Job: the laminations of a servo rotor's core, which carry the magnets and close their flux. A core is 130 mm long; the year's need is cores for 3,000 motors.

From the shaft's axis outward: the shaft has a knurled seat of 50.04 mm. The magnets are shells of 53.5 mm inner radius, 4 mm thick, 31 mm long and 38° wide. Eight sit round the core in each of four rows, 32.5 mm apart. Each row is turned 3.75° from the last, and every magnet must sit within about 0.1 mm of its place sideways.

The rotor turns in step with the field. Peak torque is 102 N m, top speed 4,500 rpm.

Because the rotor turns with the field, its iron sees little change of flux. Thick sheets will do, so I stamp 2.5 mm DC01; thirteen sheets make one magnet row.

The outside is 107 mm, to match the magnets. Eight ribs, 6.3 mm wide and 1 mm high, fill the 6.5 mm gaps between the shells and place them within about 0.1 mm a side.

Eight 14 mm holes on a 72 mm circle lighten the sheet and leave 10.5 mm of iron behind the magnets. They form four opposite pairs, each a further 3.75° off the pole pitch. A mandrel with two rods takes a different pair in each row, so one stamping gives all four angles.

The bore is 50 mm. Heated to 200 °C the sheet opens by about 0.1 mm, passes the knurl, and grips it when cold.

CAD program (CadQuery, mm):

```python
"""Rotor sheet."""

import math
import cadquery as cq

SLOTS = 24
SLOT_ANGLE = 360 / SLOTS
CORE_D = 107
CORE_BORE = 50
CORE_SHEET = 2.5
LIGHTENING_D, LIGHTENING_PCD = 14, 72
POLE_RIB_W, POLE_RIB_H = 6.3, 1  # between the poles: they place each magnet within 0.1
POLES = 8
MAGNET_ROWS = 4
SKEW = SLOT_ANGLE / MAGNET_ROWS  # the rows step through one slot pitch, which cancels cogging


def polar(radius, angle):
    return radius * math.cos(math.radians(angle)), radius * math.sin(math.radians(angle))


LIGHTENINGS = [polar(LIGHTENING_PCD / 2, k * 360 / POLES - k % MAGNET_ROWS * SKEW) for k in range(POLES)]

ribs = (
    cq.Workplane("XY")
    .polarArray(CORE_D / 2, 180 / POLES, 360, POLES)
    .rect(2 * POLE_RIB_H, POLE_RIB_W)
    .extrude(CORE_SHEET)
    .edges("|Z")
    .fillet(0.3)
)

sheet = (
    cq.Workplane("XY")
    .circle(CORE_D / 2)
    .circle(CORE_BORE / 2)
    .pushPoints(LIGHTENINGS)
    .circle(LIGHTENING_D / 2)
    .extrude(CORE_SHEET)
    .union(ribs)
)

result = sheet
```
